- Two side plates carry the toggle mechanism of a circuit breaker. This is the right-hand one, seen from the front with the line end up.
- Datum: the crossbar's axis, at the mechanism's centre plane. Positions are (toward line, toward front) in mm.
- The mechanism needs 11.5 mm free from the centre plane.
- Lever stud, 2 mm tail: (6, 15). Cradle pin and stop pin, 3 mm tails: (19, 27) and (22, 34). Latch trunnion, 2.6 × 1.5 mm, rocking: (-15.75, 10.5).
- The crossbar's 8 mm neck must stay in its seat. Its 3 mm cross pin must stop at (11.9, 5.3) on opening.
- Case posts, 0.3 mm in front of the datum and 7.4 mm from the centre plane: a 2.5 mm pilot hole at -10.5, and a 3 mm hole open from behind at 22.8.
- Room: 13.4 mm from the centre plane, -19.6 to 26.5 along, 40 to the front.
- The springs load the lever stud with an estimated 104 N at most. 8,000 operations.
- 200,000 a year.

Lever, cradle and latch all pivot in one flat plate, so a single press tool fixes their spacing. The plate is 1.2 mm DC01, zinc plated. The lever stud presses on its hole with 104/(2 × 1.2) = 43 MPa, which soft steel bears.

Holes are 0.1 mm over their pins, and the latch's trunnion, 3.0 mm across its corners, rocks in 3.1 mm. At least 1.9 mm of metal is left around each of these holes, so punching does not tear the edge.

The lower edge does two more jobs. Over the crossbar's neck it leaves 0.15 mm, which keeps the bar in its seat. Further toward the line end it rises into an arch 6.8 mm above the bar's axis, where the cross pin lands and stops the opening stroke.

Two feet turn inward onto the posts. One has a 3.2 mm clearance hole for a screw from the front. The other takes an M2.5 screw from behind, in a drawn collar that gives 2.2 mm of thread instead of the strip's 1.2 mm.

The part in build123d (millimetres):

```python
"""Right frame. x runs to the right from the mechanism's centre plane, y toward the line end, z to the front.
The brief's datum, the crossbar's axis, is at SHAFT: y = -7, z = 16."""

from math import atan2, cos, degrees, dist, radians, sin, tan
from build123d import *

DRAFT = 0.5
SIDES = (-1, 1)
HUB = (-1, 31)
SHAFT = (-7, 16)
WRIST = (6, 16)
CRADLE = (12, 43)
STOP = (15, 50)
LATCH = (-22.75, 26.5)
OPEN = 24
WIPE = 5.5
PIN = 3
PLAY = 0.1
STUD_TAIL = 2
FRAME_T = 1.2
BEND_R = 1
FRAME_X = 11.5
FEET, FOOT_W, FOOT_X, FOOT_END, FOOT_Z, FOOT_HOLE = (-17.5, 15.8), 3.2, 7.4, 4.4, 16.3, 3.2
STRAP_THREAD = 2.5
NECK = 8
COLLAR_H = 1
CUT = Mode.SUBTRACT


def turned(p, angle, about=(0, 0)):
    y, z, a = p[0] - about[0], p[1] - about[1], radians(angle)
    return about[0] + y * cos(a) - z * sin(a), about[1] + y * sin(a) + z * cos(a)


def step(p, length, angle):
    return turned((p[0] + length, p[1]), angle, p)


def heading(a, b):
    return degrees(atan2(b[1] - a[1], b[0] - a[0]))


def on_arm(p):
    return turned(turned(p, -WIPE, WRIST), OPEN, SHAFT)


wrist = on_arm(WRIST)


def outline(corners):
    """A face from its corners; a third number rounds that corner."""
    ends = []
    for a, b, c in zip(corners[-1:] + corners, corners, corners[1:] + corners):
        turn = (heading(b, c) - heading(a, b) + 180) % 360 - 180
        lead = b[2] * abs(tan(radians(turn / 2))) if b[2:] else 0
        ends.append((step(b, lead, heading(b, a)), step(b, lead, heading(b, c)), step((0, 0), 1, heading(a, b))))
    with BuildSketch() as sketch:
        with BuildLine():
            for (start, end, way), following in zip(ends, ends[1:] + ends):
                if dist(start, end) > 1e-6:
                    TangentArc(start, end, tangent=way)
                if dist(end, following[0]) > 1e-6:
                    Line(end, following[0])
        make_face()
    return sketch.face()


def disc(d, centre=(0, 0)):
    with BuildSketch() as sketch, Locations(centre):
        Circle(d / 2)
    return sketch.face()


def band(path, t, r):
    """The section of a strip whose middle follows the path, with inside radius r."""
    ways = [heading(a, b) for a, b in zip(path, path[1:])]
    edges = {-1: [], 1: []}
    for p, before, after in zip(path, ways[:1] + ways, ways + ways[-1:]):
        turn = (after - before + 180) % 360 - 180
        for s in SIDES:
            radius = r if s * turn > 0 else r + t
            edges[s].append((*step(p, s * t / 2 / cos(radians(turn / 2)), before + turn / 2 + 90), radius if turn else 0))
    return outline(edges[-1] + edges[1][::-1])


def prism(face, z0, z1, mode=Mode.ADD, draft=DRAFT):
    """Extrudes a plan from z0 to z1, narrowing by the draft."""
    solid = extrude(face, abs(z1 - z0), taper=draft, mode=Mode.PRIVATE)
    add(Pos(Z=z0) * (solid if z1 > z0 else solid.mirror(Plane.XY)), mode=mode)


def across(face, x0, x1, mode=Mode.ADD):
    """Extrudes a (y, z) outline from x0 to x1."""
    add(extrude(Plane.YZ.offset(x0) * face, x1 - x0, mode=Mode.PRIVATE), mode=mode)


def along(face, y0, y1, mode=Mode.ADD):
    """Extrudes an (x, z) outline from y0 to y1."""
    add(extrude(Plane.XZ.offset(-y0) * face, y0 - y1, mode=Mode.PRIVATE), mode=mode)


def plate(corners, holes, x0, x1):
    across(outline(corners), x0, x1)
    for d, centre in holes:
        across(disc(d, centre), x0, x1, CUT)


FRAME_ROOT, ARCH_Z, NECK_TOP = FOOT_Z + FRAME_T + BEND_R, wrist[1] + PIN / 2, SHAFT[1] + NECK / 2 + 0.15
FRAME_OUTLINE = [(FEET[0] - FOOT_W, FRAME_ROOT), (FEET[0] + FOOT_W, FRAME_ROOT), (FEET[0] + FOOT_W, NECK_TOP, 1), (-3, NECK_TOP, 1), (0, ARCH_Z, 1),
                 (FEET[1] - FOOT_W, ARCH_Z, 2), (FEET[1] - FOOT_W, FRAME_ROOT), (FEET[1] + FOOT_W, FRAME_ROOT), (FEET[1] + FOOT_W, 53.5, 3),
                 (11.5, 53.5, 3), (3, 37, 3), (-6, 37, 3), (-20, 31, 3), (-26.2, 31, 2), (-26.2, 22.5, 2), (FEET[0] - FOOT_W, 20.5, 1)]
FRAME_HOLES = [(STUD_TAIL + PLAY, HUB), *[(PIN + PLAY, p) for p in (CRADLE, STOP, LATCH)]]
side = 1

m, top = side * (FRAME_X + FRAME_T / 2), FOOT_Z + FRAME_T + COLLAR_H
with BuildPart() as side_plate:
    plate(FRAME_OUTLINE, FRAME_HOLES, side * FRAME_X, side * (FRAME_X + FRAME_T))
    for y in FEET:
        along(band([(m, FRAME_ROOT), (m, FOOT_Z + FRAME_T / 2), (side * FOOT_END, FOOT_Z + FRAME_T / 2)], FRAME_T, BEND_R), y - FOOT_W, y + FOOT_W)
    prism(disc(STRAP_THREAD + FRAME_T, (side * FOOT_X, FEET[1])), FOOT_Z, top, draft=0)  # tapped collar
    for d, y in zip((FOOT_HOLE, STRAP_THREAD), FEET):
        prism(disc(d, (side * FOOT_X, y)), FOOT_Z, top, CUT, 0)

result = side_plate.part
```
